Under the outer end of two arms of a spray drone, a box open at the bottom holds the motor's speed controller; this piece closes it, takes heat from the controller's flat base and carries a hanging spray rod of about 0.25 kg, or 20 N in a hard landing. From the motor's axis, x outward, the box runs from x = -52, where it is 36 mm wide, to x = 55 at its open bottom, and is 42 mm wide from x = -30 on, with M3 threads at (-47.5, ±13) and (47.5, ±16.5); the controller lies on top over a 0.5 mm pad, 68 x 27 mm about (6, -4.5), with M3 threads 62 x 14 mm apart; the rod's bracket sits below with M3 threads at (16, 0) and (28, 0); and a 6 mm hose and a motor lead must leave beside the controller. The box's outer end is recessed to x = 50 over its middle 32 mm; the folded drone stands on the two ribs beside the recess, so the cover may not reach past them. It gets wet with spray, and 400 are needed a year.

Everything bolts to a flat face, so the cover is a flat plate: 3 mm 6061-T6, laser-cut to the box's outline but 2 mm short of its end ribs, then countersunk, rounded at the slot's edges and anodised. Aluminium spreads the controller's heat into the air below.

The bracket's two screws lie under the controller, so their heads may not stand proud. They enter from above in 6.9 mm countersinks, 1.75 mm deep. A 3 mm plate keeps 1.25 mm of plain hole below them; 2 mm would leave a knife edge of 0.25 mm. The other eight holes are plain 3.4 mm, for screws from below that can be undone without taking the rod off.

Hose and lead leave through a 30 x 12 mm slot centred at (24, 12). It reaches out to y = 18, beyond the controller's edge at y = 9, and keeps 3 mm of metal to the cover's side. Hose and lead bend over its edges and rub as the rod swings, and bare laser-cut edges would chafe them through: the slot's upper and lower edges are rounded to 1 mm before anodising. That leaves 2 mm of flat face to the cover's side and 1.55 mm to the countersinks.

The model, in CadQuery:

```python
"""Nozzle cover."""

import cadquery as cq

CLEAR = {3: 3.4, 4: 4.5, 5: 5.5}
MOTOR_R = 772
MOUNT_NECK = -52
MOUNT_SHOULDER = -30
MOUNT_END = 53
MOUNT_W, CLAMP_W = 42, 36
END_RECESS = (3, 32)
END_CORNER = 1.5
COVER_T = 3
COVER_SCREWS = [(-47.5, -13), (-47.5, 13), (47.5, 16.5), (47.5, -16.5)]
HOSE_EXIT_AT, HOSE_EXIT = (24, 12), (30, 12)
HOSE_EXIT_ROUND = 1
ESC_AT = (6, -4.5)
ESC_HOLES = [(x, y) for x in (-31, 31) for y in (-7, 7)]
ESC_SCREWS = [(ESC_AT[0] + x, ESC_AT[1] + y) for x, y in ESC_HOLES]
COUNTERSINK_D = 6.9
NOZZLE_X = 776
BRACKET_SCREW_X = (12, 24)


def both_sides(*corners):
    """Corners at +y, and their mirror images."""
    return [*corners, *[(x, -y) for x, y in reversed(corners)]]


BRACKET_SCREWS = [(NOZZLE_X - MOTOR_R + x, 0) for x in BRACKET_SCREW_X]

recess = (
    cq.Workplane("XY")
    .center(MOUNT_END + (10 - END_RECESS[0]) / 2, 0)
    .rect(10 + END_RECESS[0], END_RECESS[1])
    .extrude(COVER_T)
    .edges("|Z")
    .fillet(5.5)
)

cover = (
    cq.Workplane("XY")
    .polyline(both_sides((MOUNT_NECK, CLAMP_W / 2), (MOUNT_SHOULDER, MOUNT_W / 2), (MOUNT_END, MOUNT_W / 2)))
    .close()
    .extrude(COVER_T)
    .edges("|Z and >X")
    .fillet(END_CORNER)
    .cut(recess)
)

# hose and lead bend over the slot's edges
x, y = HOSE_EXIT_AT
length, width = HOSE_EXIT
cover = (
    cover.faces(">Z")
    .workplane(origin=(0, 0, COVER_T))
    .pushPoints([HOSE_EXIT_AT])
    .slot2D(length, width)
    .cutThruAll()
    .faces("|Z")
    .edges(
        cq.selectors.BoxSelector(
            (x - length / 2 - 0.5, y - width / 2 - 0.5, -1),
            (x + length / 2 + 0.5, y + width / 2 + 0.5, COVER_T + 1),
            boundingbox=True,
        )
    )
    .fillet(HOSE_EXIT_ROUND)
)

cover = (
    cover.faces(">Z")
    .workplane(origin=(0, 0, COVER_T))
    .pushPoints(COVER_SCREWS + ESC_SCREWS)
    .hole(CLEAR[3])
    .pushPoints(BRACKET_SCREWS)
    .cskHole(CLEAR[3], COUNTERSINK_D, 90)
)

result = cover
```
